Each arm of a toy robot carries a push-on blade, wide at one end and narrow at the other. Left and right arms are mirror images, and a child must not be able to mix the blades up.

- Each arm has a flat outer face with a solid tab, 4.6 × 2.4 mm and 3 mm high. The blade's length runs along the tab's long side.
- Take the tab's centre on that face as datum. Toward the wide end the arm narrows to a corner. From 5.5 mm on, its face lies within 2.8 mm of the blade's middle line, and it ends at 9.5 mm; the claws beside it, 3 mm lower, end at 8.8 mm. Clear of these, the blade may drop up to 7 mm below the face there. Toward the narrow end it must stay above the face.
- It may stand up to 15 mm above the face.
- It must stay on in play and still come off by hand, at about 25 N.
- No sharp edge or point; toy standards apply.
- Dry, up to 50 °C in the sun. 200,000 a year.

If the blade is symmetrical about its length, one shape fits both arms and can't be mixed up. So there is a single mould for all 200,000.

It is a hollow roof about 31 mm long and 13 wide, with 1.15 mm walls and a flat ridge. The ridge stands 10.3 mm above the arm's face. Both ends are blunt, with rounded corners: the narrow one is about 2.4 mm wide.

The rim follows the arm. It lies 0.2 mm above the flat face round the tab. From 5.5 mm toward the wide end it drops, so that the blade hides the arm's edge.

The narrow end is left thick to hold the tab's socket. Four crush ribs, two on each long side, grip the tab with 0.09 mm of interference. Elsewhere the socket is 0.1 mm free, so the ribs alone set the force. A second pocket toward the tip thins out the solid.

ABS is injection moulded, parted along the rim.

The model, in build123d:

```python
"""Blade. Its wide end is near x = 0, and its ridge is on top. The tab's centre on the arm's face is at (21.3, 0, 6.7)."""

import math
from build123d import *

DRAFT = 1
RIB_TIGHT, RELIEF = 0.09, 0.1  # push fit across the tab, both sides together: over the crush ribs, and free between them
RIB_W = 0.3
LEAD_IN = 0.3
ARM_X = 31
SHIN_T = 6
TAB = (4.6, 2.4, 3)
BLADE_X, BLADE_SOCKET = 30.3, 21.3
BLADE_PLAN = [(-0.4, -5, 0.8), (3, -6.4, 3), (24.5, -2.6), (31, -1.4, 0.8), (31, 1.4, 0.8), (24.5, 2.6), (3, 6.4, 3), (-0.4, 5, 0.8)]
BLADE_RIM = [(-2, 1), (3, 1), (3, 0), (7, 0), (7, 1), (9, 1), (13.2, 4.6), (15.8, 6.9), (24.5, 6.9), (33, 11)]
BLADE_RIDGE = [(33, 11.4), (25, 16.2), (24.5, 17), (11, 17), (10.8, 16.3), (1.4, 16.3), (-0.6, 9), (-2, 1.5)]
BLADE_ROOF = [(-2, 6.9, 6.8), (33, 2.6, 15)]  # x, half width and height of the crease
RIDGE_W, RIDGE_Z, BLADE_WALL = 3.6, 17.2, 1.15
BLADE_TIP_ROOM = [(24.8, -1.2, 0.4), (27.8, -0.7, 0.4), (27.8, 0.7, 0.4), (24.8, 1.2, 0.4)]
BLADE_RIB_PITCH = 2.4  # of the crush ribs in its socket
BLADE_SLOT, BLADE_NOTCH = (2.6, 10, 1.8), (5.6, 4.6)
SLOPE = math.tan(math.radians(DRAFT))


def outline(corners, z=0, inset=0, plane=Plane.XY):
    """A face through corners (x, y, radius), drawn in by inset."""
    points = [Vector(c[0], c[1], z) for c in corners]
    turn = math.copysign(1, sum(a.cross(b).Z for a, b in zip(points, points[1:] + points[:1])))
    ways = [(b - a).normalized() for a, b in zip(points, points[1:] + points[:1])]
    inward = [Vector(-w.Y, w.X) * turn for w in ways]
    points = [p + (inward[k - 1] + inward[k]) * (inset / (1 + inward[k - 1].dot(inward[k]))) for k, p in enumerate(points)]
    sides = [(b - a).length for a, b in zip(points, points[1:] + points[:1])]
    bends = [math.atan2(ways[k - 1].cross(w).Z, ways[k - 1].dot(w)) for k, w in enumerate(ways)]
    backs = [max(c[2] - inset * math.copysign(1, b * turn), 0.2) * math.tan(abs(b) / 2) if len(c) > 2 else 0 for c, b in zip(corners, bends)]
    fits = [min(1, 0.98 * side / (a + b + 1e-9)) for side, a, b in zip(sides, backs, backs[1:] + backs[:1])]
    backs = [back * min(fits[k - 1], fits[k]) for k, back in enumerate(backs)]
    edges = []
    for k, p in enumerate(points):
        if backs[k]:
            edges.append(Edge.make_tangent_arc(p - ways[k - 1] * backs[k], ways[k - 1], p + ways[k] * backs[k]))
        after = (k + 1) % len(points)
        edges.append(Edge.make_line(p + ways[k] * backs[k], points[after] - ways[k] * backs[after]))
    return plane * Face(Wire(edges))


def drafted(corners, z0, z1, inset=0):
    """Two sections of a wall that narrows from z0 to z1."""
    return [outline(corners, z0, inset), outline(corners, z1, inset + abs(z1 - z0) * SLOPE)]


def across(corners, plane, start=-40, end=40, inset=0):
    """Two sections of a profile that runs straight through a piece."""
    return [outline(corners, z, inset, plane) for z in (start, end)]


def oblong(x0, x1, y0, y1, *radius):
    return [(x0, y0, *radius), (x1, y0, *radius), (x1, y1, *radius), (x0, y1, *radius)]


def blade_body(wall):
    with BuildPart() as body:
        loft(drafted(BLADE_PLAN, 0, RIDGE_Z + 1, wall) if not wall else drafted(BLADE_PLAN[:3] + BLADE_PLAN[5:], 0, RIDGE_Z + 1, wall), ruled=True)
        roofs = [[(-w, -2), (w, -2), (w, crease), (RIDGE_W / 2, RIDGE_Z), (-RIDGE_W / 2, RIDGE_Z), (-w, crease)] for _, w, crease in BLADE_ROOF]
        loft([outline(roof, x, wall, Plane.YZ) for roof, (x, _, _) in zip(roofs, BLADE_ROOF)], ruled=True, mode=Mode.INTERSECT)
        side = BLADE_RIM + BLADE_RIDGE if not wall else [(-2, -3), (33, -3), (33, 16.3), *BLADE_RIDGE[-3:]]
        loft(across(side, Plane.XZ, inset=wall), ruled=True, mode=Mode.INTERSECT)
    return body.part


seat, floor = ARM_X + SHIN_T - BLADE_X, RIDGE_Z - 2
hole = oblong(BLADE_SOCKET - TAB[0] / 2, BLADE_SOCKET + TAB[0] / 2, -TAB[1] / 2, TAB[1] / 2)
walls = [(seat, -LEAD_IN), (seat + 0.4, -RELIEF / 2), (seat + TAB[2], -RELIEF / 2), (floor, RELIEF / 2)]
crests = [(seat, -LEAD_IN - 0.1), (seat + 0.6, RIB_TIGHT / 2), (seat + TAB[2], RIB_TIGHT / 2), (floor, 0.15)]
with BuildPart(mode=Mode.PRIVATE) as room:
    add(blade_body(BLADE_WALL))
    loft(drafted(oblong(BLADE_SOCKET - TAB[0] / 2 - 1.3, 40, -9, 9), RIDGE_Z, -1), ruled=True, mode=Mode.SUBTRACT)
with BuildPart(mode=Mode.PRIVATE) as ribs:  # two crush ribs on each long side grip the arm's tab
    for x in (BLADE_SOCKET - BLADE_RIB_PITCH / 2, BLADE_SOCKET + BLADE_RIB_PITCH / 2):
        loft(drafted(oblong(x - RIB_W / 2, x + RIB_W / 2, -TAB[1], TAB[1]), floor, seat, (seat - floor) * SLOPE), ruled=True)
    loft([outline(hole, z, inset) for z, inset in crests], ruled=True, mode=Mode.SUBTRACT)
with BuildPart(mode=Mode.PRIVATE) as pocket:
    loft([outline(hole, z, inset) for z, inset in walls], ruled=True)
    add(ribs.part, mode=Mode.SUBTRACT)
with BuildPart() as blade:
    add(blade_body(0))
    add(room.part, mode=Mode.SUBTRACT)
    add(pocket.part, mode=Mode.SUBTRACT)
    loft(drafted(BLADE_TIP_ROOM, seat - 1, RIDGE_Z - 4), ruled=True, mode=Mode.SUBTRACT)
    loft(across(oblong(*BLADE_SLOT[:2], -BLADE_SLOT[2] / 2, BLADE_SLOT[2] / 2), Plane.XY, 10, 20), ruled=True, mode=Mode.SUBTRACT)
    notch = [(-BLADE_NOTCH[0] / 2 - 0.3, -1), (BLADE_NOTCH[0] / 2 + 0.3, -1), (BLADE_NOTCH[0] / 2, BLADE_NOTCH[1], 0.8), (-BLADE_NOTCH[0] / 2, BLADE_NOTCH[1], 0.8)]
    loft(across(notch, Plane.YZ, -3, 2), ruled=True, mode=Mode.SUBTRACT)

result = blade.part
```
